A telescopic mast rises through the top cover of a grinding robot, inside a pleated bellows. The bellows needs a raised base on the cover. All sizes are centred on the mast.

1. The mast is 180 mm square and slides freely through.
2. The cover is 2 mm steel sheet with a 250 mm square opening, reachable from below. On one side the cover ends 135 mm from the mast's centre, at a recess; nothing may stand out over that edge.
3. The bellows ends in a flat frame, 250 mm square outside and 200 mm inside, with four M4 threads 110 mm from the centre, one toward each side. Its pleats are 270 mm square.
4. The frame must lie at least 20 mm above the cover, out of the grit that settles there.
5. It carries the 3 kg bellows and a pull of 50 N.

One per robot, 100 a year.

A folded pan gives the height and a flat seat from one sheet. It is 270 square, so its sides stand on the cover 8 outside the opening and line up with the pleats. At the recess its side is flush with the cover's edge, so the weld there runs along the flush faces and is ground level with them; there is no room for a fillet outside. At 27 high, it lifts the joint clear of settled grit.

DC01 sheet of 2 matches the cover, so the two weld evenly. For 100 a year, laser cutting and four folds need no tool. The flanges stop 4 short of the corners so that they can fold; the small slots left there must be closed during welding, or dust gets in.

The top has a 200 window, which leaves 10 on each side of the mast and matches the bellows frame. Four 4.5 holes take screws from below, through the cover's opening, so no screw head lies outside in the dust.

The part in FreeCAD (millimetres):

```python
"""Bellows collar."""

import math
import FreeCAD as App
import Part
from FreeCAD import Vector

CLEAR = {3: 3.4, 4: 4.5, 5: 5.5, 6: 6.6, 8: 9, 10: 11, 12: 13.5}
DECK_T = 2
COLLAR, COLLAR_H = 270, 27
MAST_WAY = 200
BELLOWS_SCREW = 110
UP = Vector(0, 0, 1)


def polar(r, angle):
    return Vector(r * math.cos(math.radians(angle)), r * math.sin(math.radians(angle)), 0)


def circle(d, count, start=0):
    return [polar(d / 2, start + k * 360 / count) for k in range(count)]


def holes(d, start, end, points):
    return [Part.makeCylinder(d / 2, end - start, p + UP * start) for p in points]


def arch(w, length, bottom, top, radius):
    """A block along y, centred on the z axis, with its two long top edges rounded."""
    x, y = w / 2, -length / 2
    c, level = x - radius, top - radius
    s = radius * math.sqrt(0.5)
    a, b = Vector(-x, y, bottom), Vector(-x, y, level)
    e, f = Vector(-c, y, top), Vector(c, y, top)
    g, h = Vector(x, y, level), Vector(x, y, bottom)
    outline = Part.Wire([
        Part.LineSegment(a, b).toShape(),
        Part.Arc(b, Vector(-c - s, y, level + s), e).toShape(),
        Part.LineSegment(e, f).toShape(),
        Part.Arc(f, Vector(c + s, y, level + s), g).toShape(),
        Part.LineSegment(g, h).toShape(),
        Part.LineSegment(h, a).toShape(),
    ])
    return Part.Face(outline).extrude(Vector(0, length, 0))


def channel(w, length, deep, t):
    """A bent sheet with its face on z = 0, and an inside radius of t at each bend."""
    return arch(w, length, -deep, 0, 2 * t).cut(arch(w - 2 * t, length, -deep, -t, t))


def pan(w, d, deep, t):
    """A sheet with its face on z = 0 and four flanges folded down."""
    across = channel(w, d - 4 * t, deep, t)
    along = channel(d, w - 4 * t, deep, t).rotated(Vector(0, 0, 0), UP, 90)
    return across.fuse(along).removeSplitter()


def plate(w, d, t, radius, z=0):
    block = Part.makeBox(w, d, t, Vector(-w / 2, -d / 2, z))
    corners = [e for e in block.Edges if abs(e.CenterOfMass.z - (z + t / 2)) < 1e-4]
    return block.makeFillet(radius, corners)


BELLOWS_SCREWS = circle(2 * BELLOWS_SCREW, 4)


def make_bellows_collar():
    part = pan(COLLAR, COLLAR, COLLAR_H, DECK_T)
    part = part.cut(plate(MAST_WAY, MAST_WAY, DECK_T, 8, z=-DECK_T))
    part = part.cut(holes(CLEAR[4], -DECK_T, 0, BELLOWS_SCREWS))
    return part.removeSplitter()


result = make_bellows_collar()
Part.show(result)
```
